The last joint of a robot arm needs a flange from gear to tool; 100 a year, 43 N m peak.

Datum: the face where the gear's output ring bears, plus toward the gear. That ring is 59.98 mm across and 6.5 thick, with eight M3 clearance holes on a 54 circle, from 0°; M3 x 20 screws come from the tool side, pass through it into the threads of the bearing ring behind, and need 13 mm beyond the datum. A 70 mm lip seal runs from 0 to +4. The casting's end is at 0 and stands still.

Toward the tool: a 20 x 32 x 7 bearing from -0.5 to -7.5, an 18 x 24 x 4 seal from -8.5 to -12.5, and a cable tube with a 16 mm seat and a head 22 x 1.5 that must lie sunk. The tool's socket, 70 bore, starts at -5.5. Its eight radial M4 screws are at -12.5, first at 22.5°, and a 4 mm pin there at 45° reaches in to radius 33. Cables sweep past from -18 on. Steam outside.

All the seats are round and share one axis, so I turn it from 6061. Hard anodising gives the 70 mm collar a surface that a lip seal can run on. Bores, spigot and threads are masked: a 0.05 mm coat would close the 60 mm bore by 0.05, and the gear ring has only 0.02 of play.

The collar stands 4.5 mm past the datum, and its 60 mm bore centres the gear ring. A 75 mm rim, from -0.5 to -5.5, clears the casting by 0.5 and stops the tool's socket. The spigot behind it is 69.95 mm and ends at -17.5, short of the cables. It goes in with sealant all round, as its 0.05 of play would let steam through to them.

The M3 heads lie in wells that leave a 7 mm web, which gives the 20 mm screws their 13. Each carries 43 / (8 × 0.027) = 200 N. The radial threads sit half a pitch round, between the wells. The pin's keyway is 2.5 deep: it clears the pin by 0.5 and leaves 2.4 mm to the well behind.

The model, in OpenSCAD:

```openscad
// Output flange tool.

$fn = 96;
eps = 0.01;

EDGE = 0.45;  // lead-in on a turned edge
FIT = 0.05;  // play of a spigot, taken off the shaft
KEYWAY_W = 4.05;  // a dowel in each link's socket clocks the spigot by an open keyway
KEYWAY_PAST = 0.5;
PITCH = 0.7;  // M4
CLEAR = 3.4;  // M3
HEAD = 5.5;  // M3, ISO 4762
SEAL_W = 4;
BEARING_W = 7;
RETAIN = 0.03;  // play of a ring that sits in retaining compound
FLOAT = 0.4;  // room under the front bearing: its outer ring is bonded where the stack leaves it
TUBE_HEAD_T = 1.5;

// the drive
seam_d = 70;  // track of the seam's seal
spline_d = 60;  // circular spline
spline_pcd = 54;
spline_n = 8;
bearing_seat = 32 + RETAIN;
nose_d = 18;
nose_seal_d = 24;
tube_d = 15;
tube_foot = tube_d + 1;
tube_head = tube_d + 7;

SEAM = 0.5;  // running gap between two links
SPIGOT_L = 14;
RADIAL_THREAD = 8.5;
COLLAR_L = 4.5;
HUB_L = 17.5;
WEB_T = 7;
NOSE_SEAL_Z = -SEAM - BEARING_W - 1;  // the seal lies in front of the shaft's bearing
NOSE_END = NOSE_SEAL_Z - SEAL_W;

// the flange
rim_d = 75;
rim = 5.5;  // from the seam to the next link
fit_d = 70;
m = 4;  // radial screws
n = 8;
dowel_at = 45;
keyway_depth = 2.5;

bearing_floor = -SEAM - BEARING_W - FLOAT;
hub = fit_d - FIT;
well = HEAD + 0.7;
screw_z = -rim - SPIGOT_L / 2;

// The half section of a counterclockwise (diameter, z) outline,
// with a lead-in on each square outside corner.
function broken(outline, size = EDGE) =
    let (points = [for (q = outline) [q[0] / 2, q[1]]], count = len(points))
    [for (i = [0 : count - 1])
        let (p = points[i],
             a = p - points[(i + count - 1) % count],
             b = points[(i + 1) % count] - p)
        each (cross(a, b) > 0 && min(norm(a), norm(b)) > 2 * size + 0.1
            ? [p - a / norm(a) * size, p + b / norm(b) * size]
            : [p])];

// Places on a round wall; their z points out of the metal, and x toward the spigot's end.
module radial(r, angle, z) {
    rotate([0, 0, angle]) translate([r, 0, z]) rotate([0, 90, 0]) children();
}

module body() {
    rotate_extrude($fn = 240)
        polygon(broken([
            [tube_foot, TUBE_HEAD_T - HUB_L],
            [tube_head + SEAM, TUBE_HEAD_T - HUB_L],
            [tube_head + SEAM, -HUB_L],
            [hub, -HUB_L],
            [hub, -rim],
            [rim_d, -rim],
            [rim_d, -SEAM],
            [seam_d, -SEAM],
            [seam_d, COLLAR_L],
            [spline_d, COLLAR_L],
            [spline_d, 0],
            [bearing_seat, 0],
            [bearing_seat, bearing_floor],
            [nose_seal_d, bearing_floor],
            [nose_seal_d, NOSE_END],
            [nose_d + 2, NOSE_END],
            [nose_d + 2, NOSE_END - SEAM],
            [tube_foot, NOSE_END - SEAM]
        ]));
}

// From the dowel out to the spigot's end, so that the shoulder alone sets the link's length, and the link draws off.
module keyway() {
    run = HUB_L + screw_z;
    radial(fit_d / 2, dowel_at, screw_z)
        translate([0, 0, -keyway_depth])
            linear_extrude(keyway_depth + 1)
                hull()
                    for (x = [-KEYWAY_PAST, run + KEYWAY_PAST])
                        translate([x, 0]) circle(d = KEYWAY_W);
}

module clearance_hole() {
    translate([0, 0, -eps]) cylinder(d = CLEAR, h = HUB_L + 2 * eps);
    translate([0, 0, -0.5]) cylinder(d = well, h = HUB_L - WEB_T + 0.5);
}

// Drawn at its major diameter for the length of its thread.
module tapped_hole() {
    core = m - PITCH;
    depth = RADIAL_THREAD + 2 * PITCH;
    rotate_extrude()
        polygon([
            [0, 0.5],
            [0, -depth - 0.3 * core],
            [core / 2, -depth],
            [core / 2, -RADIAL_THREAD],
            [m / 2, -RADIAL_THREAD],
            [m / 2, 0.5]
        ]);
}

difference() {
    body();
    keyway();
    for (k = [0 : spline_n - 1])
        rotate([0, 0, 360 * k / spline_n])
            translate([spline_pcd / 2, 0, -HUB_L])
                clearance_hole();
    for (k = [0 : n - 1])
        radial(fit_d / 2, 180 / n + 360 * k / n, screw_z)
            tapped_hole();
}
```
